- Job: hold the pivot pin of a small sprung arm under a pool cleaner. The arm carries an idler that must press up against two tyres.
- Datum: the pin's axis, at the middle of the arm; x forward along the pin, y outward to the idler, z down.
- Arm: 25 wide, 10 thick, rounded about the pin. It must float 1 mm each way along x, and must be stopped when it has swung 4° down.
- Pin: grooved steel, 3 × 35.
- Spring: 8 outside, 0.8 wire, under the arm at x = 0, y = 11. It pushes with 15 N.
- Frame: two bosses, 8.7 across, at x = −8 and 4.5, y = −11.5. They end at z = 7.1 and take 4.2 mm screws from below.
- The inside of the body's side wall is at y = 16.8.
- A knock on the idler puts up to 60 N downward on the pin.
- Flooded, chlorinated, sandy. 100,000 a year.

The part has to join pin, spring and stop in one piece, so I make it a tray with two ears. The ears are 4 thick and 27 apart, which gives the arm its 1 mm each way. The pin is pressed into 2.94 mm holes. At 60 N it bears on 2 × 4 × 3 mm: 2.5 MPa.

The floor lies 6.1 below the pin. At 4° the arm's underside meets the floor's outer edge, 15.5 out: 5 / cos 4° + 15.5 × tan 4° = 6.1. So the floor is the stop, and no extra piece is needed. A peg, 5.8 across and 2.5 high, keeps the spring in place.

Recesses 1 deep fit over the frame's bosses and locate the tray before the screws go in. Acetal suits the wet pivot and is moulded in a simple tool, with one side core through both ears.

CAD program (CadQuery, mm):

```python
"""Swing mount, which holds the arm (here the swing axle). The middle of the pin's axis is at x = -5.5, y = 64.5, z = 0."""

import math
import cadquery as cq

DRAFT = 1.0  # degrees, on moulded walls
LEAN = math.tan(math.radians(DRAFT))
IDLER_Z = 54
BLOCK_T = 10
SWING_X = (-18, 7)
SWING_Y, SWING_RANGE = 64.5, (-3, 4)  # about a pin along x: degrees up and down
SWING_FLOAT, SWING_EAR, SWING_PIN_D = 1, 4, 3  # it floats along the pin, and so bears equally on both tyres
SWING_GRIP = 0.03
MOUNT_X = (SWING_X[0] - SWING_FLOAT - SWING_EAR, SWING_X[1] + SWING_FLOAT + SWING_EAR)
MOUNT_Y, MOUNT_T, MOUNT_RECESS = (47, 80), 3.4, 1
MOUNT_SCREWS_X, MOUNT_SCREW_Y, MOUNT_BOSS_D = (-13.5, -1), 53, 10.4
SPRING_AT = (sum(SWING_X) / 2, 75.5)
SPRING_D = 8
SPRING_WIRE = 0.8
WALL = 2.8
DECK_Z = 98
UNDER_Z = DECK_Z - WALL
BELLY_SCREW = (4.2, 16)


def peg(x, y, z0, z1, d, lean=LEAN):
    """An upright boss or hole, d across at z0, that narrows toward z1."""
    return (
        cq.Workplane("XZ", origin=(x, y, 0))
        .polyline([(0, z0), (d / 2, z0), (d / 2 - lean * abs(z1 - z0), z1), (0, z1)])
        .close()
        .revolve(360, (0, 0, 0), (0, 1, 0))
    )


def clearance(screw):
    return screw[0] + 0.4


def swing_stop(y, angle):
    """How far from the idler's axis a stop at y meets the swing axle, when that has swung so far."""
    return BLOCK_T / 2 / math.cos(math.radians(angle)) + (y - SWING_Y) * math.tan(math.radians(abs(angle)))


MOUNT_FLOOR = round(swing_stop(MOUNT_Y[1], SWING_RANGE[1]), 1)  # under the idler's axis
MOUNT_SEAT_Z = IDLER_Z - MOUNT_FLOOR - MOUNT_RECESS

# A tray with two ears for the pin. Its floor seats the spring and is the swing axle's lower stop. Its z points down
(x0, x1), (y0, y1), sole = MOUNT_X, MOUNT_Y, MOUNT_FLOOR + MOUNT_T
plan = [
    (x0, SWING_Y - 7),
    (x0 + SWING_EAR, y0),
    (x1 - SWING_EAR, y0),
    (x1, SWING_Y - 7),
    (x1, y1),
    (x0, y1),
]
footprint = (
    cq.Sketch()
    .polygon(plan + plan[:1])
    .vertices(">>Y[1]").fillet(6)
    .reset().vertices("<Y").fillet(4)
    .reset().vertices(">Y").fillet(1)
    .reset()
)
mount = (
    cq.Workplane("XY")
    .placeSketch(footprint)
    .extrude(sole + BLOCK_T, taper=0.6)
    .mirror("XY")
    .translate((0, 0, sole))
)

ears = [
    (y0 - 1, sole),
    (y0 - 1, MOUNT_FLOOR),
    (MOUNT_SCREW_Y - 1, MOUNT_FLOOR),
    (SWING_Y - 4, -4.5),
    (SWING_Y + 4, -4.5),
    (y1 - 2, MOUNT_FLOOR),
    (y1 + 1, MOUNT_FLOOR),
    (y1 + 1, sole),
]
side = cq.Sketch().polygon(ears + ears[:1]).vertices("<Y").fillet(4).reset()
mount = mount.intersect(cq.Workplane("YZ").placeSketch(side).extrude(40, both=True))

# The gap between the ears widens upward
spread = 2 * BLOCK_T * math.tan(math.radians(0.6))
mount = mount.cut(
    cq.Workplane("XZ")
    .polyline([
        (x0 + SWING_EAR, MOUNT_FLOOR),
        (x1 - SWING_EAR, MOUNT_FLOOR),
        (x1 - SWING_EAR + spread, MOUNT_FLOOR - 2 * BLOCK_T),
        (x0 + SWING_EAR - spread, MOUNT_FLOOR - 2 * BLOCK_T),
    ])
    .close()
    .extrude(y1 + 5, both=True)
)

mount = mount.union(peg(*SPRING_AT, MOUNT_FLOOR, MOUNT_FLOOR - 2.5, SPRING_D - 2 * SPRING_WIRE - 0.6))
mount = mount.cut(peg(*SPRING_AT, sole, MOUNT_FLOOR - 0.5, 2.6))

# The frame's bosses stand in its recesses
seat_d = MOUNT_BOSS_D - 2 * LEAN * (UNDER_Z + 1 - MOUNT_SEAT_Z) + 0.2
for x in MOUNT_SCREWS_X:
    mount = mount.cut(peg(x, MOUNT_SCREW_Y, MOUNT_FLOOR - 1, MOUNT_FLOOR + MOUNT_RECESS, seat_d))
    mount = mount.cut(peg(x, MOUNT_SCREW_Y, MOUNT_FLOOR, sole + 1, clearance(BELLY_SCREW), 0))

pin_hole = (
    cq.Workplane("YZ", origin=(x0 - 1, SWING_Y, 0))
    .circle(SWING_PIN_D / 2 - SWING_GRIP)
    .extrude(x1 - x0 + 2)
)
result = mount.cut(pin_hole)
```
